The tray holds the battery and the stop switch under the nose of a small drone. Heights count from its underside; x and y from the craft's axis; mm.

- Four posts with M2.5 threads at (±42.1, ±23).
- Battery: 70 × 35 × 29, on a 1 foam pad, changed by hand without tools. It presses down with 27 N at launch.
- Below: four M3 screw tips on a 30.5 square, 0.2 under the tray. They must never reach the battery, even in a hard landing.
- Switch: M7 bush for a 2 panel, top face at 59.5 on the axis. Its body below is 10 across and 8 long, with leads. It is pressed down by thumb.
- Satellite receiver, 22 × 20 and 7 high with its tape, high up beside the switch.
- Nose, inside radius: 53.4 at 0, 45.8 at 21.5, 37.6 at 34.6, 26.6 at 47.9, 14.5 at 57.7.
- 20 a year.

A plate, a hoop over the battery and a hollow tower make a shape that would need many supports in filament. Sintered PA12 needs none, and it is tough enough for hard landings.

The plate is 2 mm thick, with four ears to the posts. Over each screw tip it has a blind pocket, 4 mm wide and 0.8 mm deep. The tip can then rise 1 mm before it touches, and 1.2 mm of nylon still lies between it and the battery.

The battery slides in from one end, under a hoop 36 mm wide inside, up to a 6 mm high stop. Two 10 mm straps pass through slots in the plate and hold it, so no tool is needed.

The hoop's top, at 35 mm, carries the receiver on a side shelf. From there a tower tapers up to the switch's panel at 59.5, following the nose inward. Its two 2 mm walls leave the sides open, so the switch and its leads go in from the side.

CAD program (build123d, mm):

```python
"""Battery tray."""

from math import cos, radians, sin
from build123d import *

SWITCH_D, SWITCH_Z, SWITCH_SEAT = 7, 231.5, 233.5  # the switch stands on the battery tray, so no lead ties the nose
ARM_ANGLES = (45, 135, 225, 315)
HINGE_R, HINGE_Z = 44, 143
CLEVIS_TOP = 10
CLEVIS_SCREW_Y = 13.5
DECK_SCREW_X = 2
DECK_Z = HINGE_Z + CLEVIS_TOP
DECK_T = 3
DECK_TOP = DECK_Z + DECK_T
STACK = 30.5
POST_L, TRAY_T, TRAY_L, TRAY_W, FOAM_T = 18, 2, 76, 46, 1
TIP_POCKET_D, TIP_POCKET = 4, 0.8  # blind, over the stack screws: in a hard landing the tray stays between their tips and the battery
TRAY_Z = DECK_TOP + POST_L
BATTERY = (70, 35, 29)
BATTERY_Z = TRAY_Z + TRAY_T + FOAM_T
HOOP_W, HOOP_T, STRAP_X, STRAP_W, STRAP_T = 22, 2, 23, 10, 1
HOOP_TOP = BATTERY_Z + BATTERY[2] + 1 + HOOP_T
TOWER_W, TOWER_FOOT, TOWER_HALF, SATELLITE_Y = 16.4, -16, 6, 17.5
CLEAR = {2: 2.4, 2.5: 2.9, 3: 3.4}  # clearance holes
UP = (Align.CENTER, Align.CENTER, Align.MIN)


def polar(r, angle):
    return r * cos(radians(angle)), r * sin(radians(angle))


def turned(x, y, angle):
    c, s = polar(1, angle)
    return x * c - y * s, x * s + y * c


DECK_SCREWS = [turned(HINGE_R + DECK_SCREW_X, s * CLEVIS_SCREW_Y, a) for a in ARM_ANGLES for s in (1, -1)]
POSTS = [(x, y) for x, y in DECK_SCREWS if abs(x) > abs(y)]
STACK_HOLES = [(i * STACK / 2, j * STACK / 2) for i in (1, -1) for j in (1, -1)]

inner, high, tower = BATTERY[1] + 1, HOOP_TOP - TRAY_Z, SWITCH_SEAT - TRAY_Z
with BuildPart() as p:
    with BuildSketch():
        RectangleRounded(TRAY_L, TRAY_W, 3)
        for x, y in POSTS:
            SlotCenterPoint((0.9 * x, 0.9 * y), (x, y), 7)
        with Locations(*POSTS):
            Circle(CLEAR[2.5] / 2, mode=Mode.SUBTRACT)
        with GridLocations(2 * STRAP_X, BATTERY[1] + STRAP_T, 2, 2):
            Rectangle(STRAP_W + 1, STRAP_T + 1, mode=Mode.SUBTRACT)
    extrude(amount=TRAY_T)
    with Locations(*STACK_HOLES):
        Cylinder(TIP_POCKET_D / 2, TIP_POCKET, align=UP, mode=Mode.SUBTRACT)
    with BuildSketch(Plane.YZ):  # the hoop carries the stop switch and, beside it, the satellite receiver
        with Locations((0, (high + TRAY_T) / 2)):
            Rectangle(inner + 2 * HOOP_T, high - TRAY_T)
        with Locations((SATELLITE_Y, high - HOOP_T / 2)):
            Rectangle(18, HOOP_T)
        with Locations((0, (high + TRAY_T - HOOP_T) / 2)):
            Rectangle(inner, high - TRAY_T - HOOP_T, mode=Mode.SUBTRACT)
    extrude(amount=HOOP_W / 2, both=True)
    with BuildSketch(Plane.YZ):
        Polygon((TOWER_FOOT, high), (TOWER_HALF, high), (TOWER_HALF, tower), (-TOWER_HALF, tower), align=None)
    extrude(amount=TOWER_W / 2, both=True)
    with Locations((0, 0, high)):
        Box(TOWER_W - 2 * HOOP_T, inner, SWITCH_Z - HOOP_TOP, align=UP, mode=Mode.SUBTRACT)
    with Locations((0, 0, tower)):
        Hole(SWITCH_D / 2 + 0.15, SWITCH_SEAT - SWITCH_Z)
    with Locations((-BATTERY[0] / 2 - 1.2, 0, TRAY_T)):
        Box(2, 24, 6, align=UP)

result = p.part
```
